The roofer steers our seam welder by watching a small wheel roll along the edge of the upper sheet. The wheel's track has to lie within 1 mm of that edge.

Take the edge's vertical plane as zero. The arm that carries the wheel has its face 17 mm inboard. From this face a fixed brass journal, 5.94 mm in diameter, runs 20.2 mm outboard and ends in a 10 mm head. Its axis is 18.5 mm above the roof when the guide is down.

A spring presses the wheel down with up to 9.5 N, and the guide's own weight adds under 8 N. The machine travels at up to 16 m/min over soft plastic sheet, among dust and puddles, and nobody will oil the wheel. We need 1,000 of them a year.

The wheel has to mark a line clearly and stay true to it, though its arm stands 17 mm to one side. Disc, hub and a long sleeve are therefore one piece, turned from 303 bar. It doesn't rust, and it runs dry on the brass journal.

- **Diameter.** 37 mm, twice the axle's height.
- **Rim.** The disc is 2.4 mm thick and tapers to a 1 mm rim, centred on the edge's plane. A wide tread would hide the edge that the roofer is following.
- **Sleeve.** 8.4 mm outside. It reaches back to the arm, so no loose spacer is needed. The whole piece is 19.8 mm long and has 0.4 mm of end play between arm and head.
- **Bore.** 6 mm, 0.06 mm over the journal. Over 19.8 mm of length this lets the rim wobble by 0.06 × 18.5 / 19.8, less than 0.1 mm.

The part in OpenSCAD (millimetres):

```openscad
// Guide wheel, lying flat: its axle is the z axis, z = 0 is the edge's plane, and the arm lies toward +z.

$fn = 96;

STUB_D = 6;
GUIDE_X = 20;
GUIDE_WHEEL_D = 37;

r = GUIDE_WHEEL_D / 2;

module wheel() {
    rotate_extrude()
        polygon([
            [STUB_D / 2, -3],
            [7, -3],
            [8, -1.2],
            [r - 3, -1.2],
            [r, -0.5],
            [r, 0.5],
            [r - 3, 1.2],
            [8, 1.2],
            [7, 5],
            [4.2, 5],
            [4.2, GUIDE_X - 3.2],
            [STUB_D / 2, GUIDE_X - 3.2]
        ]);
}

wheel();
```
